We need an adjustable end support for a piezo stack and for the spring that opposes it. Both lie in bores of a 12 mm thick aluminium frame, tapped M10 x 0.75 from each end. On the right, one plug bears on the flat back of a 9 mm hardened seat and sets the zero angle; from that seat to the frame's edge there is 7.3 mm. On the left, two plugs in line press on an 8 mm steel rod and wind up the spring, the second locking the first; they have 16 mm together. Nothing may stand out of the frame. The push is steady, up to 300 N. They are set once with a hand tool from outside, in a clean room. Three go in each stage, so 60 a year.

One plug can serve all three places if it fits the shortest, 7.3 mm. I make it 7 mm long; two in line take 14 of the 16 mm on the other side. It is threaded M10 x 0.75 over its whole length, about nine turns of engagement, which is ample for 300 N in aluminium.

There is no room for a head, so a screwdriver slot 1.6 mm wide and 2 mm deep crosses the outer end and leaves 5 mm solid below it. The inner end is plain and flat, since it bears on a flat seat or a rod.

It is turned from 303 stainless bar, which cuts cleanly and does not rust in a clean room. One turn moves the stack 0.75 mm, so one degree of the screwdriver moves it 2 µm.

CAD program (FreeCAD, mm):

```python
"""Yaw plug."""

import FreeCAD as App
import Part
from FreeCAD import Vector

PLUG_M = 10
PLUG_L = 7
SLOT_L = PLUG_M + 2  # runs out past both sides of the plug


def make_yaw_plug():
    plug = Part.makeCylinder(PLUG_M / 2, PLUG_L)
    slot = Part.makeBox(1.6, SLOT_L, 2, Vector(-1.6 / 2, -SLOT_L / 2, PLUG_L - 2))  # screwdriver slot
    return plug.cut(slot)


result = make_yaw_plug()
Part.show(result)
```
